Background: the narrow leaf of a double door stays bolted at top and bottom. This part is its outer face and both upright edges.

Requirements (depth from the front face, height from the floor):
- Leaf 214 wide, 50 thick; top of this part at 2,034.5 under a cap, leaf underside at 17.
- Its foot sheds rain in front of a 13 mm sill with a 45 degree front, and stays 10 mm off the floor.
- A rear skin nests inside, with bends that begin 4.5 mm before the back and flanges that reach 12 mm forward.
- Meeting edge: two flush bolts with faces of 25.4 x 171.5 mm, centred 25 deep, at heights 325 and 1,728. The faces lie flush.
- Hinge edge: 8 mm stud spigots, 21 deep, at 650 and 1,300.
- Outdoors, painted.
- An outward pull of 1,000 N on the free edge, shared by the bolts.
- 800 a year.

The two bolt faces decide this part. Each needs an opening in the meeting edge, and I cut it 26 x 172.5 mm: 0.3 mm clear at each side and 0.5 mm at each end, which hides the joint yet lets the bolt in after painting. The opening leaves 12 mm of edge in front and 7.5 mm behind. It ends exactly where the rear skin's flange begins, so that flange needs no notch.

The part is a tray of 1.52 mm galvanised DX51D, laser cut flat and folded along both edges. Cutting before folding puts both openings and the two 8.5 mm stud holes in one operation.

The edges are 45.5 mm deep and leave the rear skin's bends bare for the seam weld. At the bottom a 7 mm skirt hangs in front of the sill, with the edges behind it trimmed to 6 mm deep.

CAD program (FreeCAD, mm):

```python
"""Side front skin."""

import FreeCAD as App
import Part
from FreeCAD import Vector

SKIN = 1.52
BEND_R = 3  # inside radius
HEIGHT = 2100
CASING = 60
GAP = 4
LEAF_W, SIDE_W = 902, 214
LEAF_X = CASING + GAP
SIDE_X = LEAF_X + LEAF_W + GAP
OPEN_Z = HEIGHT - CASING
SILL_H = 13
LEAF_T = 50
SKIRT_LIP = 6
MID = LEAF_T / 2
SKIRT_Z, BOTTOM, TOP = 10, SILL_H + GAP, OPEN_Z - GAP - SKIN  # the skirt clears an uneven floor, and a cap lies on the skins' top edges
STRIP_Y = 21
STUD_Z = (650, 1300)
SPIGOT_D = 8
FACE_W = 25.4
FACE_L = 171.5
BOLT_AT = 305
THROW = 19
ENGAGE = 12
BOLT_PIVOTS = (OPEN_Z + ENGAGE - THROW - BOLT_AT, SILL_H - ENGAGE + THROW + BOLT_AT)


def bent_box(w, d, h, corner, radius):
    """A box with its two upright front edges rounded."""
    box = Part.makeBox(w, d, h, corner)
    edges = [
        e
        for e in box.Edges
        if e.BoundBox.ZLength > h / 2 and e.BoundBox.YMax < corner.y + d / 2
    ]
    return box.makeFillet(radius, edges)


def front_pan(x, w):
    """A leaf's front skin, whose skirt hangs in front of the sill."""
    y, length = LEAF_T - SKIN - BEND_R, TOP - SKIRT_Z
    inside = bent_box(w - 2 * SKIN, LEAF_T, length, Vector(x + SKIN, SKIN, SKIRT_Z), BEND_R)
    notch = Part.makeBox(w, LEAF_T - SKIRT_LIP, BOTTOM, Vector(x, SKIRT_LIP, 0))
    outside = bent_box(w, y, length, Vector(x, 0, SKIRT_Z), BEND_R + SKIN)
    return outside.cut(inside).cut(notch)


# mortises for the flush bolts
mortise_w, mortise_l = FACE_W + 0.6, FACE_L + 1
mortises = [
    Part.makeBox(
        SKIN, mortise_w, mortise_l, Vector(SIDE_X, MID - mortise_w / 2, z - mortise_l / 2)
    )
    for z in BOLT_PIVOTS
]

stud_holes = [
    Part.makeCylinder(
        (SPIGOT_D + 0.5) / 2,
        SKIN,
        Vector(SIDE_X + SIDE_W, STRIP_Y, z),
        Vector(-1, 0, 0),
    )
    for z in STUD_Z
]

result = front_pan(SIDE_X, SIDE_W)
for cutter in mortises + stud_holes:
    result = result.cut(cutter)
Part.show(result)
```
